Design the piece between a small motor's stator core and its circuit board. It insulates the rear of the winding, holds the wire terminals and carries the board. Heights are from the core's rear face; angles from the connector.

- Core: nine teeth 1.2 mm wide at 20° and every 40°, film of 0.2 mm on each flank; three radial slots, 1.0 x 1.2 mm, on a 20.2 mm circle at 60°, 180° and 300°.
- Coils: radii 6.4 to 9.0 mm, built up 1.15 mm inside and 1.35 mm outside.
- Terminals: four brass pins, 0.8 x 3.7 mm, knurled at the end that enters the plastic, on a 20 mm circle at 60°, 220°, 260° and 300°. Wire is wrapped on them, and they are soldered through the board.
- Board: front face at 2.6, 0.8 mm thick, with two 1.1 mm holes 8.4 mm out from the axis and 4.97 mm to each side. The connector between them is 7.0 mm long, and its plug pulls rearward.
- Can bore 22.8 mm; rotor 10.4 mm.
- 82 °C in use. Make 200,000 a year.

Soldering heat reaches the terminals and the winding runs at 82 °C, so I mould this in PBT-GF30.

A 1.0 mm plate, rounded by 0.3 mm under the wire, covers the core. Nine pairs of walls keep the coils in and end at 2.6, so the board rests on all of them, above the 2.35 mm the coils reach.

Each pin stands in a post 1.9 mm high. The hole is 0.79 mm across and 1.4 mm deep: a light fit that will not crack the post, with 0.5 mm of plastic left between pin and core. The pin then ends 0.8 mm behind the board, enough for a solder joint.

Two 1.0 mm pegs rise from the walls beside the connector. Their ends are melted into 1.8 mm heads, which take the plug's pull from the board, to spare the pins' solder, and clear the connector by over 0.5 mm.

Three 0.96 mm dowels sit between the core slots' flanks and are free radially. The gate lies on a flat of the rim, clear of the can.

The model, in build123d:

```python
"""Rear insulator."""

import math
from build123d import *

TEETH = 9
STATOR_BORE = 11.0
TOOTH_W, SHOE_AT, YOKE_AT, SLOT_MOUTH, SLOT_CORNER = 1.2, 6.2, 9.2, 1.3, 0.25
LOCK_CIRCLE = 20.2
DOWELS, DOWEL_START = 3, 60  # the dowels stand on the circle of the core's radial slots
TOOTH_PITCH = 360 / TEETH
TOOTH_START = TOOTH_PITCH / 2
TOOTH_ANGLES = [TOOTH_START + k * TOOTH_PITCH for k in range(TEETH)]
INSULATOR_D, PLATE, DRAFT = 22.6, 1.0, 0.5
LINER = 0.2  # film lines the slots, since liners of glass-filled plastic would have to be 0.8 thick
DOWEL_D, DOWEL_L, DOWEL_CHAMFER = 0.96, 1.5, 0.2
GATE_FLAT_AT = INSULATOR_D / 2 - 0.6  # the gate lies on a flat of the rim, where a vestige of 0.5 stays clear of the can
CHEEK_AT, CHEEK_H = 5.6, 2.15
WALL_T = 1.2
WALL_W = 1.7
WALL_GAP = 1.9
REAR_WALL_H = 2.6
PIN_DEPTH = 1.4
PIN_HOLE = 0.79
PIN_CIRCLE = 20.0
POST_D, POST_H, POST_CORNER = 2.2, 1.9, 1.0
PHASE_ANGLES, STAR_ANGLE = (220, 260, 300), 60
PEG_D, PEG_CHAMFER, PEG_HEAD_D, PEG_HEAD_H = 1.0, 0.2, 1.8, 0.5  # staked hot over the board, the pegs take the plug's pull
COIL_BEND = 0.3
PIN_ANGLES = (*PHASE_ANGLES, STAR_ANGLE)
BOBBIN_W, COIL_FROM, COIL_TO = TOOTH_W + 2 * LINER, SHOE_AT + LINER, YOKE_AT - LINER
BOARD_T = 0.8
ON_BASE = (Align.CENTER, Align.CENTER, Align.MIN)


def turned(x, y, angle):
    c, s = math.cos(math.radians(angle)), math.sin(math.radians(angle))
    return x * c - y * s, x * s + y * c


def outline(corners, plane=Plane.XY):
    """A sketch through corners (x, y), rounded where they are (x, y, radius)."""
    points = [corner[:2] for corner in corners]
    clockwise = sum(a[0] * b[1] - a[1] * b[0] for a, b in zip(points, points[1:] + points[:1])) < 0
    with BuildSketch() as sketch:
        Polygon(*(points[::-1] if clockwise else points), align=None)
        for x, y, *radius in corners:
            if radius:
                fillet(sketch.vertices().sort_by_distance((x, y, 0))[0], radius[0])
    return plane * sketch.sketch


def at_angles(angles, radius=0, depth=0):
    return [Rot(Z=angle) * Pos(radius, 0, depth) for angle in angles]


def beside_slot(x, off=0.0):
    """The point at x along a tooth that lies off short of the slot's centre line."""
    half = math.radians(TOOTH_PITCH / 2)
    return x, x * math.tan(half) - off / math.cos(half)


def both_sides(half):
    """Corners given along one tooth, and their mirror image on the next, for the slot that lies on the x axis."""
    side = [(*turned(x, y, -TOOTH_PITCH / 2), *radius) for x, y, *radius in half]
    return side + [(x, -y, *radius) for x, y, *radius in reversed(side) if abs(y) > 1e-6]


def slot_corners(lining=0.0, corner=SLOT_CORNER):
    """A winding slot with its mouth, lined by that much."""
    shoe, flank, yoke = SHOE_AT + lining, TOOTH_W / 2 + lining, YOKE_AT - lining
    radius = (corner,) if corner else ()
    return both_sides([beside_slot(STATOR_BORE / 2 - 1, SLOT_MOUTH / 2), beside_slot(shoe, SLOT_MOUTH / 2), (shoe, flank, *radius), (yoke, flank, *radius), (*beside_slot(yoke), *radius)])


PEG_PLACES = [turned(COIL_TO + WALL_T / 2, side * (WALL_GAP + WALL_W) / 2, side * TOOTH_START) for side in (-1, 1)]


def wall_pair(height, width=WALL_W):
    """The two walls that keep a coil off the yoke; the wire passes between them. A narrower pair keeps their outer faces."""
    with BuildPart() as walls:
        with BuildSketch(Plane.XY.offset(PLATE)):
            with Locations((COIL_TO + WALL_T / 2, 0)), GridLocations(0, WALL_GAP + 2 * WALL_W - width, 1, 2):
                Rectangle(WALL_T, width)
        extrude(amount=height - PLATE, taper=DRAFT)
    return walls.part


def insulator_body(wall_height):
    """The plate that covers one end of the stack (z = 0) and the liners' edges, with dowels below and coil cheeks above."""
    cheek = [beside_slot(CHEEK_AT, SLOT_MOUTH / 2), beside_slot(COIL_FROM, SLOT_MOUTH / 2)]
    with BuildPart() as body:
        with BuildSketch():
            Circle(INSULATOR_D / 2)
            with Locations((GATE_FLAT_AT, 0)):
                Rectangle(INSULATOR_D, INSULATOR_D, align=(Align.MIN, Align.CENTER), mode=Mode.SUBTRACT)
            with PolarLocations(0, TEETH):
                add(outline(slot_corners(LINER, 0)), mode=Mode.SUBTRACT)
            RegularPolygon(CHEEK_AT, TEETH, major_radius=False, mode=Mode.SUBTRACT)
        extrude(amount=PLATE)
        # The wire bends over round edges.
        with BuildSketch(*[Plane.YZ.rotated((0, 0, angle)).offset(COIL_FROM) for angle in TOOTH_ANGLES]):
            with Locations((0, PLATE)):
                Rectangle(BOBBIN_W, 2 * COIL_BEND)
            RectangleRounded(BOBBIN_W, 2 * PLATE, COIL_BEND, mode=Mode.SUBTRACT)
        extrude(amount=COIL_TO - COIL_FROM, mode=Mode.SUBTRACT)
        with Locations((0, 0, -DOWEL_L)), PolarLocations(LOCK_CIRCLE / 2, DOWELS, DOWEL_START):
            Cylinder(DOWEL_D / 2, DOWEL_L, align=ON_BASE)
        chamfer(body.edges().group_by(Axis.Z)[0], DOWEL_CHAMFER)
        with BuildSketch(Plane.XY.offset(PLATE)):
            with PolarLocations(0, TEETH, TOOTH_START):
                add(outline(cheek + [(x, -y) for x, y in reversed(cheek)]))
        extrude(amount=CHEEK_H - PLATE, taper=DRAFT)
        with PolarLocations(0, TEETH, TOOTH_START):
            add(wall_pair(wall_height))
    return body.part


staked = True  # as set on the board; False gives the pegs as moulded, straight and 2.42 above the walls

back = COIL_TO - PIN_CIRCLE / 2
with BuildPart() as insulator:
    add(insulator_body(REAR_WALL_H))
    with BuildSketch(Plane.XY.offset(PLATE)):
        with Locations(*at_angles(PIN_ANGLES, PIN_CIRCLE / 2)):
            add(outline([(back, -POST_D / 2), (POST_D / 2, -POST_D / 2, POST_CORNER), (POST_D / 2, POST_D / 2, POST_CORNER), (back, POST_D / 2)]))
    extrude(amount=POST_H - PLATE)
    with Locations(*at_angles(PIN_ANGLES, PIN_CIRCLE / 2, POST_H)):
        Hole(PIN_HOLE / 2, PIN_DEPTH)
    with Locations((0, 0, REAR_WALL_H)), Locations(*PEG_PLACES):
        Cylinder(PEG_D / 2, BOARD_T, align=ON_BASE)
    # Each peg's end is melted down into a head of the same volume.
    end_d = PEG_HEAD_D if staked else PEG_D
    with Locations((0, 0, REAR_WALL_H + BOARD_T)), Locations(*PEG_PLACES):
        Cylinder(end_d / 2, PEG_HEAD_H * (PEG_HEAD_D / end_d) ** 2, align=ON_BASE)
    chamfer(insulator.edges().group_by(Axis.Z)[-1], PEG_CHAMFER)

result = insulator.part
```
